A service hatch in the cast base of a welding robot is closed by a flat steel cover. This part seals it.

- Opening: 108 × 74 mm, corners of 12 mm radius, in a machined land at least 134 mm wide and 102 mm high.
- Cover: 1.9 mm sheet, 132 × 98 mm, corners of 10 mm.
- Six M4 button screws, from the opening's centre at x = −58, 0 and 58 mm and y = ±43 mm.
- The cover may stand up to 2 mm off the land, and must not bow visibly between screws.
- Keeps out grinding dust and splashes; there is no pressure.
- The hatch is opened for service and closed again with the same seal.
- 400 a year.

With screws up to 86 mm apart, a 1.9 mm cover can't press a hard gasket evenly, so the seal has to be soft. Closed-cell sponge rubber, 2 mm thick and squeezed to 1.4 mm, follows the cover at low force and doesn't soak up splashes.

The outside follows the cover and the window follows the opening, which leaves a rim 12 mm wide all round. The screws pass through it in 4.5 mm holes. The middle pair has 3.75 mm of foam on either side; the corner holes keep about 3 mm to the outer edge. The screws also hold the gasket in place while the cover goes on, so it needs no glue and comes off whole. It is one flat shape, cut at a stroke by a steel-rule die.

CAD program (build123d, mm):

```python
"""Hatch gasket."""

import math
from collections import namedtuple
from build123d import *

CLEARANCE = {3: 3.4, 4: 4.5, 5: 5.5, 6: 6.6, 8: 9, 10: 11}
FOAM_T = 2
BASE_HATCH_SIZE = (108, 74, 12)
HATCH_COVER = (132, 98, 10)
HATCH_SCREWS = [Pos(x, y, 0) for x in (-58, 0, 58) for y in (-43, 43)]


def outline(*corners):
    """A face on XY through (x, y) or (x, y, size): a size above 0 rounds that corner, one below 0 chamfers it."""
    edges, ends = [], []
    for k, corner in enumerate(corners):
        here, size = Vector(corner[:2]), corner[2] if len(corner) > 2 else 0
        back, on = ((Vector(corners[(k + step) % len(corners)][:2]) - here).normalized() for step in (-1, 1))
        half = math.acos(max(-1, min(1, back.dot(on)))) / 2
        reach = size / math.tan(half) if size > 0 else -size
        ends.append((here + back * reach, here + on * reach))
        if size > 0:
            edges.append(Edge.make_tangent_arc(ends[-1][0], -back, ends[-1][1]))
        elif size < 0:
            edges.append(Edge.make_line(*ends[-1]))
    edges += [Edge.make_line(a[1], b[0]) for a, b in zip(ends, ends[1:] + ends[:1]) if (a[1] - b[0]).length > 1e-6]
    face = Face(Wire(edges))
    return face if face.normal_at().Z > 0 else -face


def turned(*corners):
    """The solid that a profile of (radius, z) corners sweeps about z."""
    return Solid.revolve(Plane.XZ * outline(*corners), 360, Axis.Z)


def bore(spots, d, depth, lead=0, over=0):
    """Holes into a face, with a lead-in chamfer; over clears what stands above the face."""
    mouth = [(d / 2 + lead, 0), (d / 2, -lead)] if lead else [] if over else [(d / 2, 0)]
    top = [(0, over), (d / 2 + lead, over)] if over else [(0, 0)]
    tool = turned(*top, *mouth, (d / 2, -depth), (0, -depth))
    add([s * tool for s in spots], mode=Mode.SUBTRACT)


def plate(face, thickness, holes, d):
    with BuildPart() as part:
        extrude(face, thickness)
        bore([Pos(h.position.X, h.position.Y, thickness) for h in holes], d, thickness)
    return part.part


def corners(x0, x1, half, radius):
    return [(x0, -half, radius), (x1, -half, radius), (x1, half, radius), (x0, half, radius)]


Gasket = namedtuple("Gasket", "outline window holes")
HATCH_GASKET = Gasket(*(corners(-width / 2, width / 2, height / 2, corner) for width, height, corner in (HATCH_COVER, BASE_HATCH_SIZE)), HATCH_SCREWS)
gasket = HATCH_GASKET

result = plate(outline(*gasket.outline) - outline(*gasket.window), FOAM_T, gasket.holes, CLEARANCE[4])
```
